Design the hollow shaft of a robot joint's motor. Positions run from its front end, in mm.

- 0 to 7 and 80.5 to 87.5: ball bearings, bore 25.
- 8 to 17.5: wave generator, bore 28, which drives the gear.
- 41 to 46: lip seal for a 32 mm shaft.
- 52 to 76: magnet rotor, bore 46, bonded; it goes on from the back.
- 87.5 to 101.2: brake hub, bore 25, slid on from the back and held by two screws at 98.9, 90° apart. An encoder ring on the hub's back covers the shaft's end, so the shaft stops at 100.7.
- Through the middle runs a 16 mm cable tube, which turns slowly. A 16 x 22 x 3 lip seal in the shaft's front end keeps grease from passing along it.

Torque peaks at 2.3 N m, at up to 3,030 rpm. The wave generator pulls with about 120 N toward the back. We need 15,000 a year.

Runout here goes straight into gear and encoder, so the seats of bearings, wave generator, seal and hub are ground in one set-up. The shaft is turned from 42CrMo4 and hardened where the seal lip runs.

The diameters rise from both ends to a 49 mm collar, so every piece slides on from its own side: bearing, wave generator and seal from the front; rotor, bearing and hub from the back. The collar stops the rotor at 52 mm.

The bore is 20 mm, which leaves 2 mm all round the cable tube and 2.5 mm of wall under the 25 mm bearings. The front end is opened to 22 mm for the tube's seal; 1.5 mm of wall remains there, which is enough, as the 2.3 N m runs only from the rotor to the wave generator and this wall just carries the front bearing.

Bearing seats have 0.012 mm of interference and the wave generator's 0.03 mm, so it drives without a key. The hub's seat is 0.02 mm under size, so the hub slides off. Two flats, 0.5 mm deep, take its screws and keep their burrs below the seat.

The part in FreeCAD (millimetres):

```python
"""Large motor shaft. Its axis is z, which runs toward the back; the front end lies at z = -67."""

import math
import FreeCAD as App
import Part
from FreeCAD import Vector


class Sizes:
    """A named set of sizes."""


LEAD_IN = 0.5
BOND = 0.05  # taken off a bonded seat
PRESS = 0.03  # interference of the cam on the motor shaft
FLOAT = 0.02  # play of a ball bearing's outer ring, of the brake hub and of a shoulder screw
BEARING_FIT = 0.012  # interference of a ball bearing's seat, k5
LARGE = Sizes()
s = LARGE
s.gear_face, s.spline, s.seat = -59, 9.5, -26
s.bulkhead, s.seal, s.bearing_size, s.cam_bore = 7, (32, 42, 5), (25, 37, 7), 28
s.stack, s.winding, s.rotor_bore, s.shaft_bore = 20, 5, 46, 20
s.tube_seal = (16, 22, 3)
s.plate = 4
s.hub = 30
s.floor = s.seat + s.bulkhead
s.stack_z = s.floor + 1 + s.winding
s.sleeve_top = s.stack_z + s.stack + s.winding + 3
s.deck = s.sleeve_top + s.plate  # upper face of the rear plate
s.front_bearing = s.gear_face - 1 - s.bearing_size[2]
s.rear_bearing = s.sleeve_top - 1.5
CLIP_TOP = 6.6
BRAKE_GAP = 1.5
WASHER = 0.5
STAR = 1.5
STAR_Z = CLIP_TOP + BRAKE_GAP + WASHER
HUB_FLANGE = STAR_Z + STAR + WASHER
BOARD_Z = 18
MAGNET = 1.5
ENCODER_CHIP = 0.9
ENCODER_GAP = 0.4
MOTOR_RING_Z = BOARD_Z - ENCODER_CHIP - ENCODER_GAP - MAGNET
SHAFT_TOP = MOTOR_RING_Z - 0.5
HUB_SCREWS = (135, 225)
SHAFT_FLAT = 0.5


def C(size=LEAD_IN):
    """Marks a corner of an outline as chamfered."""
    return lambda corner, back, ahead: [corner + back * size, corner + ahead * size]


def R(size):
    """Marks a corner of an outline as rounded."""
    def points(corner, back, ahead):
        half = back.getAngle(ahead) / 2
        reach = size / math.tan(half)
        middle = corner + (back + ahead).normalize() * (size / math.sin(half) - size)
        return [corner + back * reach, middle, corner + ahead * reach]
    return points


def outline(*points):
    """A face through points (r, z), each with an optional C() or R(); it is a half section on XZ."""
    corners = [Vector(p[0], 0, p[1]) for p in points]
    count = len(corners)
    parts = []
    for i, (p, corner) in enumerate(zip(points, corners)):
        if len(p) == 3:
            back = (corners[i - 1] - corner).normalize()
            ahead = (corners[(i + 1) % count] - corner).normalize()
            parts.append(p[2](corner, back, ahead))
        else:
            parts.append([corner])
    edges = []
    for i, part in enumerate(parts):
        if len(part) == 2:
            edges.append(Part.LineSegment(*part).toShape())
        elif len(part) == 3:
            edges.append(Part.Arc(*part).toShape())
        edges.append(Part.LineSegment(part[-1], parts[(i + 1) % count][0]).toShape())
    return Part.Face(Part.Wire(edges))


def shaft_seats(s):
    """Diameter, start and end of the ground seats: front bearing, wave generator, seal, rear bearing and brake hub."""
    bore, _, width = s.bearing_size
    journal, cam_end = bore + BEARING_FIT, s.gear_face + s.spline
    return [(journal, s.front_bearing, s.gear_face - 1), (s.cam_bore + PRESS, s.gear_face - 1, cam_end), (s.seal[0], cam_end, s.floor),
            (journal, s.rear_bearing, s.rear_bearing + width), (bore - FLOAT, s.rear_bearing + width, s.deck + SHAFT_TOP)]


def shaft_section(s):
    _, (cam, cam_end), (seal, _), (journal, journal_end), (hub, top) = ((d / 2, end) for d, _, end in shaft_seats(s))
    rotor, rotor_z, rotor_end = (s.rotor_bore - BOND) / 2, s.stack_z - 2, s.stack_z + s.stack + 2
    pocket, pocket_end = s.tube_seal[1] / 2, s.front_bearing + s.tube_seal[2] + LEAD_IN
    return outline((pocket, s.front_bearing, C(0.3)), (journal, s.front_bearing, C()), (journal, s.gear_face - 1), (cam, s.gear_face - 1, C(0.3)), (cam, cam_end),
                   (seal, cam_end, C()), (seal, rotor_z - 2, R(1)), (rotor + 1.5, rotor_z - 2), (rotor + 1.5, rotor_z), (rotor, rotor_z, R(0.4)), (rotor, rotor_end, C()),
                   (s.cam_bore / 2, rotor_end, R(0.5)), (s.cam_bore / 2, s.rear_bearing), (journal, s.rear_bearing), (journal, journal_end), (hub, journal_end + LEAD_IN), (hub, top, C(0.3)),
                   (s.shaft_bore / 2, top), (s.shaft_bore / 2, pocket_end), (pocket, pocket_end))


def shaft_flat(s):
    """How far the flats for the brake hub's set screws lie from the axis."""
    return s.bearing_size[0] / 2 - SHAFT_FLAT


shaft = shaft_section(s).revolve(Vector(0, 0, 0), Vector(0, 0, 1), 360)
flat = Part.makeBox(2, s.hub, SHAFT_TOP, Vector(shaft_flat(s), -s.hub / 2, s.deck + HUB_FLANGE))
for a in HUB_SCREWS:
    shaft = shaft.cut(flat.rotated(Vector(0, 0, 0), Vector(0, 0, 1), a))

result = shaft
Part.show(result)
```
